On a gantry's upright a horizontal top plate sticks out 162 mm from the outer face of a 15 mm steel wall. It carries the end of the beam. We need a stiffener in the corner below it, standing at right angles to both. Datums are the wall's outer face and the top plate's underside.

A drive's base plate is fixed to the wall from 347 mm down, directly beneath. An M12 bolt head, 18 mm across, sits under the top plate; its centre is 137 mm out and 15 mm to one side of the stiffener's mid-plane. On the other side the top plate ends 5 mm from that plane. A sheet cover hangs 170 mm out.

When the head accelerates, 1,300 N acts across the wall, 169 mm above the datum. A second stiffener, further back, shares it. One per upright, 120 a year.

A flat rib of 10 mm S235, laser cut and welded to wall and top plate, is enough. The wall is thin and bends easily across its face; the rib ties it to the top plate.

It reaches 338 mm down, as far as the drive's base allows with 9 mm to spare, and is 150 mm deep at its widest. Toward the bottom it tapers to 25 mm, so the stiffness doesn't end in one step.

The bolt head shapes the upper corner. Its side passes only 1 mm from the rib's face, which leaves no room for a weld. The other face is flush with the top plate's edge, so a fillet can only run on this side. I cut the corner off by 35 x 40 mm. The rib then meets the top plate over 115 mm, and its weld ends 13 mm before the head.

At that joint half the load makes 110 N m, which is 5 MPa in the rib alone.

CAD program (CadQuery, mm):

```python
"""Front rib. The wall's outer face is y = 0; the underside of the top plate, the crown, is z = 1243."""

import cadquery as cq

FACED = 19
BRIDGE_Z = 1262
RIB_T, RIB_W, RIB_TOE, RIBS = 10, 150, 25, {"front": (13, 905), "rear": (109, 745)}  # x and lower end
RIB_SNIPE = (35, 40)  # the upper corner is cut off, so that rib and weld end short of the crown's outer bolt heads

CROWN_Z = BRIDGE_Z - FACED
low = RIBS["front"][1]

result = (
    cq.Workplane("YZ")
    .workplane(offset=-RIB_T / 2)
    .polyline([(0, low), (RIB_TOE, low), (RIB_W, CROWN_Z - RIB_SNIPE[1]), (RIB_W - RIB_SNIPE[0], CROWN_Z), (0, CROWN_Z)])
    .close()
    .extrude(RIB_T)
)
```
